An upright wall in a sideboard's lower tier has two cutlery drawers on its left and a shelf on its right. Heights are from the room floor, depths from the cabinet's front face.

- Stands between floors at 225 and 729. A strip covers its front edge up to depth 28; the back sheet starts at 448.
- 8 mm dowels top and bottom, depths 82, 240 and 398, entering up to 19 mm.
- Back screws, 3.5 mm, enter 14 mm at heights 301.5 and 611.5.
- Left: drawer slides at 516 and 638, 4 mm screws at depths 145, 273 and 369, entering 13.3 mm; up to 67 N on a front screw.
- Left and right: door catches centred at 435 and 658, 3 mm screws 35 apart, depth 41, entering 8 mm.
- Right: 5 mm shelf pins, depths 125 and 400, heights 450, 475 and 500, 56 N each.
- Carries 800 N from above.
- 200 a year.

Nearly everything here is a hole, so the board must hold screws in both faces without one breaking through. I choose oak-faced plywood, 18 mm thick, 504 high and 420 deep. The slide screws need the deepest face holes, 15.5 mm, and leave 2.5 of board; in a 16 mm board only 0.5 would remain. The weight from above is nothing to it: 800 N on 18 × 420 mm is 0.1 N/mm².

The left catch sits under the drawers. At the right one's height it would stand in the path of the upper drawer. Its pilots, like the other catch's, are 2.1 mm and 10 deep. Pin holes are 9.5 deep, at three heights, so the shelf can be moved.

The dowel bores in the ends are 20 deep, and the rear edge has two pilots, 16 deep. Faces are drilled on the router, edges in a jig.

The part in OpenSCAD (millimetres):

```openscad
// Drawer divider.

$fn = 96;

DEPTH = 480;
HEIGHT = 1330;
POST_T = 26;
LOW_RAIL_H = 55;
LOW_RAIL_Z = 166;
BOARD = 18;
OUTER_T = 22;
BACK_T = 6;
LIP = 2;
BOTTOM_Z = 207;
DECK_Z = 729;
FRONT = POST_T;
CORE_Y = POST_T + LIP;
REAR = DEPTH - POST_T;
BACK_Y = REAR - BACK_T;
CEILING = HEIGHT - OUTER_T;
LOWER = [BOTTOM_Z + BOARD, DECK_Z];  // floor and roof of the tier
BATTEN_Z = (LOWER[0] + CEILING) / 2;
DOWEL_D = 8;
EDGE_BORE = 20;
DOWEL_YS = [82, 240, 398];
PILOT = [[3, 2.1], [3.5, 2.5], [4, 2.8]];
BACK_SCREW_ZS = [for (z = [-465, -155, 155, 465]) BATTEN_Z + z];
DOOR = 511;
GAP = 4;
BACK_GAP = 2.5;
DOOR_Z = LOW_RAIL_Z + LOW_RAIL_H + GAP;
CATCH_SCREWS = 35;
CATCH_SCREW_Y = 16;
STRIKE_T = 1.5;
CATCH_Y = FRONT - BACK_GAP + STRIKE_T;
// heights from the door's foot
CATCH_Z = DOOR - 78;
LOW_CATCH_Z = 210;
PIN_D = 5;
PIN_BORE = 9.5;
PIN_YS = [125, 400];
LOWER_PIN_ZS = [450, 475, 500];
DRAWER_Y = 89;
DRAWER_ZS = [462, 584];
FRONT_T = 16;
BOX_H = 88;
BOX_RISE = 10;
SET_BACK = 3;
CABINET_HOLES = [37, 165, 261];
BOX_Y = DRAWER_Y + FRONT_T;
SLIDE_Y = BOX_Y + SET_BACK;
SLIDE_ZS = [for (z = DRAWER_ZS) z + BOX_RISE + BOX_H / 2];
eps = 0.01;

function around(size, middle = 0) = [middle - size / 2, middle + size / 2];

function catch_pilots(height) =
    [for (z = around(CATCH_SCREWS, DOOR_Z + height)) [CATCH_Y + CATCH_SCREW_Y, z]];

module bore(d, depth) {
    translate([0, 0, -eps])
        cylinder(d = d, h = depth + eps);
}

// Holes at (y, z) into the left (-1) or right (1) face.
module side_bore(s, points, d, depth) {
    for (p = points)
        translate([s * BOARD / 2, p[0], p[1]])
            rotate([0, -s * 90, 0])
                bore(d, depth);
}

back_screws = [for (z = BACK_SCREW_ZS) if (LOWER[0] < z && z < LOWER[1]) z];
pins = [for (y = PIN_YS, z = LOWER_PIN_ZS) [y, z]];
slide_screws = [for (y = CABINET_HOLES, z = SLIDE_ZS) [SLIDE_Y + y, z]];

difference() {
    translate([-BOARD / 2, CORE_Y, LOWER[0]])
        cube([BOARD, BACK_Y - CORE_Y, LOWER[1] - LOWER[0]]);

    for (y = DOWEL_YS) {
        translate([0, y, LOWER[0]])
            bore(DOWEL_D, EDGE_BORE);
        translate([0, y, LOWER[1]])
            rotate([180, 0, 0])
                bore(DOWEL_D, EDGE_BORE);
    }

    for (z = back_screws)
        translate([0, BACK_Y, z])
            rotate([90, 0, 0])
                bore(lookup(3.5, PILOT), 16);

    side_bore(1, pins, PIN_D, PIN_BORE);
    side_bore(-1, catch_pilots(LOW_CATCH_Z), lookup(3, PILOT), 10);
    side_bore(1, catch_pilots(CATCH_Z), lookup(3, PILOT), 10);
    side_bore(-1, slide_screws, lookup(4, PILOT), 15.5);
}
```
